Two level plates, 82.7 apart, form a slide. At its front end they need an upright between them, and a ball carriage for the filling head is bolted to the front of that upright.

Datum: the middle of the gap, on the slide's centre line.
- Each plate is 9.5 thick and has two countersunk M6 × 20 screws, ±26 sideways, in line with the middle of your part's thickness.
- The ball carriage has four M5 threads, 7.5 deep, 32 apart sideways and 36 in height, centred 16.65 above the datum. Its screws come from behind, M5 × 22.

The head weighs 170 N and hangs 71 in front of your face. The ball carriage only guides it up and down; its weight is carried by the slide, up to 28 behind your face. Its nozzle can be pushed sideways with 80 N, 265 below the ball carriage's centre. At the front, the plates are 108 wide. Wet hall, 40 a year.

The ball carriage needs a flat, square face, and the plates need exact spacing, so this is a milled block: 70 wide, 82.7 high, 15.88 thick, in anodised 6061.

The M5 × 22 screws set the thickness. 15.88 leaves 6.1 of thread in the carriage's 7.5, a full diameter without bottoming. It also leaves wall on both sides of the M6 threads in the edges. Those are 12 deep, for screws that reach in 10.5.

The two sets of holes cross in height near the top. They stay apart because the M5 holes lie at ±16 and the M6 threads at ±26, which leaves over 4 between them.

The sideways push is the hard case: 80 × 265 = 21 N m. Over screws 52 apart that is about 400 N each, little for M6. The head's own weight, carried up to 71 + 28 = 99 behind its middle, gives at most 170 × 99 = 17 N m, which is less.

CAD program (CadQuery, mm):

```python
"""Nose web. The origin is the brief's datum, on the front face; y is up and z points to the back."""

import math
import cadquery as cq

T16 = 15.88
PITCH = {4: 0.7, 5: 0.8, 6: 1, 8: 1.25, 10: 1.5, 12: 1.75, 16: 2}  # ISO 261 coarse
CLEAR = {4: 4.5, 5: 5.5, 6: 6.6, 8: 9, 10: 11, 12: 13, 16: 18}  # up to M10, ISO 273 medium
SLIDE_Z = 1474
SLIDE_H = 82.7
NOSE_W = 70
WEB_SCREW_X = 26
FLOAT_Z = 1532
FLOAT_HOLES = (32, 36)


def blind_thread(d, depth):
    """Tapped to depth; the tap drill goes three pitches further."""
    core, drilled = round(d - PITCH[d] + 0.01, 1), depth + 3 * PITCH[d]
    tip = core / 2 / math.tan(math.radians(59))
    return (
        cq.Workplane("XY")
        .polyline([
            (0, 0),
            (d / 2, 0),
            (d / 2, -depth),
            (core / 2, -depth),
            (core / 2, -drilled),
            (0, -drilled - tip),
        ])
        .close()
        .revolve(360, (0, 0), (0, 1))
    )


SLIDE_MIDDLE = SLIDE_Z + SLIDE_H / 2
width = NOSE_W
screw = 5
pattern = FLOAT_HOLES
raised = FLOAT_Z - SLIDE_MIDDLE

web = (
    cq.Workplane("XY")
    .box(width, SLIDE_H, T16, centered=(True, True, False))
    .faces(">Z")
    .workplane(origin=(0, raised, 0))
    .rarray(pattern[0], pattern[1], 2, 2)
    .hole(CLEAR[screw])
)

# Tapped holes in the top and bottom edges
thread = blind_thread(6, 12)
for x in (-WEB_SCREW_X, WEB_SCREW_X):
    top = thread.translate((x, SLIDE_H / 2, T16 / 2))
    web = web.cut(top).cut(top.mirror("XZ"))

result = web
```
